We need the outer frame of a removable wire shelf for a -30 °C freezer, 12,000 a year. Measure y from the cabinet front and x from the centre line.
- It slides in two level grooves, 16 mm high, whose bottoms lie at x ±322. The walls they are sunk into stand at x ±310 in front and ±301 at the back.
- The grooves end at y 545. In front, a 2 mm catch ends at y 33, and the shelf must drop behind it.
- The shelf carries 600 N, spread. Two cross rods at the third points take two thirds of it, so the front and rear sides take 100 N each.
- A truss is welded under the front side and another under the rear, touching at the centre and from x ±280 to ±294.
- Thin wires are welded across the top.
- It is wiped with water and 70% ethanol.

The sides have to slide in the grooves and the front and rear have to bridge them, so one closed rectangle of round wire does both. It is bent from 7 mm S355 wire and coated after the other wires are welded on.

The wire's centre lines are 634 x 503 mm, so the outside is 641 x 510 mm. That leaves 1.5 mm a side in the grooves, 0.5 mm behind the catch and 1.5 mm at the rear.

Past the truss the wire works alone. Half of 100 N, acting 37 mm from the inner end of the truss weld, gives 1.85 N m. On 33.7 mm³ that is 55 MPa, far below yield.

The corners are bent to a 12 mm radius. The two wire ends meet in a butt weld at the middle of the rear side, so no weld bead runs in a groove.

The part in build123d (millimetres):

```python
"""Shelf frame. Here y = 0 is the centre line of its front side, 37 mm behind the cabinet front."""

from build123d import *

CUT = Mode.SUBTRACT
SHELF_HALF = 317
SHELF_DEPTH = 503
ROD_D = 7
BUTT = 0.05


def mirrored(half):
    return half + [(-u, v) for u, v in reversed(half)]


def bent(corners, d, r, wall=0):
    """Wire or tube, bent to radius r at each corner."""
    with BuildPart() as part:
        with BuildLine() as path:
            FilletPolyline(*corners, radius=r)
        with BuildSketch(Plane(Vector(corners[0]), z_dir=Vector(corners[1]) - Vector(corners[0]))):
            Circle(d / 2)
            if wall:
                Circle(d / 2 - wall, mode=CUT)
        sweep(path=path.wire())
    return part.part


def frame(half, depth):
    return mirrored([(BUTT, depth), (half, depth), (half, 0)]), ROD_D, 12


SHELF_FRAME = frame(SHELF_HALF, SHELF_DEPTH)

result = bent(*SHELF_FRAME)
```
